Main deck of a small quadcopter; everything bolts to it. Datum: midpoint of the four motors, y toward the tail, mm.

- Posts of 5 to 6 mm stand on top, with M3 screws from below, at (±12.7, −105), (±18.5, −48.5), (±18.5, 3.5) and (±12, 47).
- M3 screws from below find their threads here at (±4.5, −20.5), (±16, −28), (±4.5, −5.5) and (±17.5, −15.5), each tightened to 0.5 N m and so pulling down with about 830 N.
- Boards lie on top, on 30.5 mm (M3) and 20 mm (M2) squares centred at y −22.5 and 24.75. The M3 square at −22.5 is threaded here too.
- Arms lie flat underneath, so no board screw's head may stand out there.
- Two upright 2.5 mm plates at x ±10.9 plug in with tabs 4 mm long and 2.7 mm deep, at y −96 and −77.
- Electrically insulating, light.
- 600 a year.

The plate must insulate and take many holes, so I rout it from 3 mm phenolic laminate. That is too thin to tap for 830 N, so knurled press nuts go in from above and the pull seats their flanges. Each flange sits in a pocket 5.8 mm wide and 1.4 mm deep, which keeps the deck flat. The 1.6 mm left below shears at 830 / (π × 5.56 × 1.6) = 29.7 MPa, where the laminate bears some 80 MPa across its layers.

The 20 mm patterns and the front pair of the rear 30.5 mm square are countersunk from below, so their heads clear the arms. Post holes have a lead-in only underneath, which leaves the posts their full seat on top.

The camera plates' slots are 2.45 mm wide and grip a 2.5 mm tab by 0.05 mm. Their round ends catch the tab's corners and so hold it lengthwise. Windows lighten the nose and tail and leave a 6 mm spine, to which a lead can be tied.

CAD program (build123d, mm):

```python
"""Floor plate."""

import math
from build123d import *

floor_t = 3
cheek_t = 2.5
plate_chamfer = 0.3
lead_in = 0.3  # where a screw enters a hole
corner_r = 1.2  # inside corners, for a 2 mm cutter
m3_hole = 3.2
m2_hole = 2.2
nut_seat = 4.2
nut_pocket, nut_sink = 5.8, 1.4  # the floor plate's nuts are sunk, so that the deck is flat under the boards
m3_sink, m2_sink = 6.8, 4.4  # for countersunk board screws, ISO 10642 M3 and ISO 7046 M2
ear_r = 3.5
post_d = 5  # thick enough to be tapped M3
sleeve_d = 7  # soft sleeves round the tail posts
stack_y = -22.5  # centre of the board stack
board_large, board_small = 30.5, 20  # standard board patterns, M3 and M2
nose_x, nose_y = 12.7, -105  # a 19 mm camera swings between the posts
tail_x, tail_y = 12, 47
mid_post_x, mid_post_reach = 18.5, 26  # spread so that a speed controller of 46 x 46 lies between the posts
nose_post = (nose_x, nose_y)
front_post = (mid_post_x, stack_y - mid_post_reach)
rear_post = (mid_post_x, stack_y + mid_post_reach)
tail_post = (tail_x, tail_y)
video_y = (rear_post[1] + post_d / 2 + tail_y - sleeve_d / 2) / 2  # a video board of 37 x 37 lies between the posts and the sleeves
front_stack, rear_stack = [(board_large / 2, stack_y + s * board_large / 2) for s in (-1, 1)]
small_holes = [(board_small / 2, y + s * board_small / 2) for y in (stack_y, video_y) for s in (-1, 1)]
front_video, rear_video = [(board_large / 2, video_y + s * board_large / 2) for s in (-1, 1)]
front_root, front_outer, rear_root = (4.5, -20.5), (16, -28), (4.5, -5.5)  # two screws in line hold each arm; the rear arm's outer one ends in the rear post
strut_root = (17.5, -15.5)
deck_nuts = (front_root, front_outer, rear_root, strut_root, front_stack, rear_stack)
eye_r = 4.4
floor_rim = [
    (0, -106.5, 2.5), (6.4, nose_y, -2.2), (*nose_post, 3.2), (17.5, -99.5, -3), (19.5, -57, -5), (*front_post, ear_r), (23.3, -41, -3.5),
    (*strut_root, eye_r), (23.3, -4, -3.5), (*rear_post, ear_r), (*front_video, 5),
    (16, 18, -3), (16, 32.5, -3), (*rear_video, 3.2), (*tail_post, ear_r), (0, tail_y + 14, -13)]
nose_diamond = [(0, -107), (5.6, -97.5), (0, -85), (-5.6, -97.5)]
spine_w = 6
side_windows = [[(0.8, -80), (8.7, -80), (8.7, -90), (6, -93)], [(spine_w / 2, -55), (9, -55), (9, -70), (7.3, -77.5), (spine_w / 2, -77.5)]]
cross_window = [(-9, -49), (9, -49), (9, -45.5), (0, -43), (-9, -45.5)]
video_window = [(0, 10), (7, 19), (7, 30), (0, 40), (-7, 30), (-7, 19)]
tie_slot_ys, tie_slot_length, tie_hole, floor_hole = (-34, -39), 5.5, (7, -36), (0, -26)
bay_w = 19.3  # standard bay for 19 mm micro cameras, and for 14 mm nano cameras in a cradle
tab_ys = (-96, -77)
tab_length = 4
tab_press = 0.05  # the floor plate's slots are cut this much under the sheet as measured
tab_slot_length = tab_length + 1.8  # the round ends stop the tab's corners
cheek_x = (bay_w + cheek_t) / 2


def both(*points):
    """Points of the right half, each with its twin on the left."""
    return [(side * x, y) for x, y in points for side in (-1, 1)]


def mirrored(turns):
    """The turns of a whole outline, from those of its right half."""
    return turns + [(-x, y, r) for x, y, r in reversed(turns) if x]


def outline(turns):
    """A face bounded by arcs (x, y, radius) and their tangents, anticlockwise; hollow arcs have a negative radius."""
    runs = []
    for (x0, y0, r0), (x1, y1, r1) in zip(turns, turns[1:] + turns[:1]):
        heading = math.atan2(y1 - y0, x1 - x0) - math.asin((r1 - r0) / math.hypot(x1 - x0, y1 - y0))
        out = Vector(math.sin(heading), -math.cos(heading))
        runs.append((Vector(x0, y0) + out * r0, Vector(x1, y1) + out * r1))
    edges = []
    for (start, end), (following, _) in zip(runs, runs[1:] + runs[:1]):
        edges += [Edge.make_line(start, end), Edge.make_tangent_arc(end, end - start, following)]
    return Face(Wire(edges))


def window(corners, radius=corner_r):
    """A polygon with rounded corners."""
    face = Face(Wire.make_polygon(corners))
    face = face.fillet_2d(radius, face.vertices())
    return face if face.normal_at().Z > 0 else -face


def window_pair(corners, radius=corner_r):
    return [window([(side * x, y) for x, y in corners], radius) for side in (-1, 1)]


def holes(points, diameter):
    """Discs to take out of a sketch."""
    return [Face(Wire.make_circle(diameter / 2, Plane(origin=point))) for point in points]


def routed(sketch, thickness, ease=plate_chamfer, both_faces=False, entry=None):
    """A plate from its sketch, with its rim chamfered and a lead-in at each screw hole.
    entry: the one face (0 under, -1 on top) that takes lead-ins, where posts seat on the other. Seats of press nuts stay square."""
    levels = (0, -1) if both_faces else (-1,)
    with BuildPart() as plate:
        extrude(sketch, thickness, dir=(0, 0, 1))
        for level in levels:
            if ease:
                chamfer(plate.faces().sort_by(Axis.Z)[level].outer_wire().edges(), ease)
            if entry in (None, level):
                mouths = [wire.edge() for wire in plate.faces().sort_by(Axis.Z)[level].inner_wires() if len(wire.edges()) == 1]
                chamfer([mouth for mouth in mouths if mouth.radius < m3_hole / 2 + lead_in], lead_in)
    return plate.part


def upright(z, *points):
    return [Location((x, y, z)) for x, y in both(*points)]


def inverted(z, *points):
    return [Location((x, y, z), (180, 0, 0)) for x, y in both(*points)]


with BuildSketch() as sketch:
    add(outline(mirrored(floor_rim)))
    add([window(nose_diamond), window(cross_window, 1.4), window(video_window, 2)], mode=Mode.SUBTRACT)
    for corners in side_windows:
        add(window_pair(corners), mode=Mode.SUBTRACT)
    with Locations(*[(0, y) for y in tie_slot_ys]):
        SlotOverall(tie_slot_length, 2 * corner_r, mode=Mode.SUBTRACT)
    with Locations(*both(*[(cheek_x, y) for y in tab_ys])):
        SlotOverall(tab_slot_length, cheek_t - tab_press, rotation=90, mode=Mode.SUBTRACT)
    add(holes([floor_hole, *both(*deck_nuts)], nut_seat), mode=Mode.SUBTRACT)
    add(holes(both(nose_post, front_post, rear_post, tail_post, front_video, rear_video), m3_hole), mode=Mode.SUBTRACT)
    add(holes(both(tie_hole, *small_holes), m2_hole), mode=Mode.SUBTRACT)
blank = routed(sketch.sketch, floor_t, both_faces=True, entry=0)
with BuildPart() as plate:
    add(blank)
    with Locations(*upright(floor_t, *deck_nuts)):
        CounterSinkHole(nut_pocket / 2, nut_pocket / 2 + lead_in, nut_sink, 90)
    with Locations(*inverted(0, front_video)):  # these board screws lie flush, so that none passes through an arm
        CounterSinkHole(m3_hole / 2, m3_sink / 2, floor_t, 90)
    with Locations(*inverted(0, *small_holes)):
        CounterSinkHole(m2_hole / 2, m2_sink / 2, floor_t, 90)

result = plate.part
```
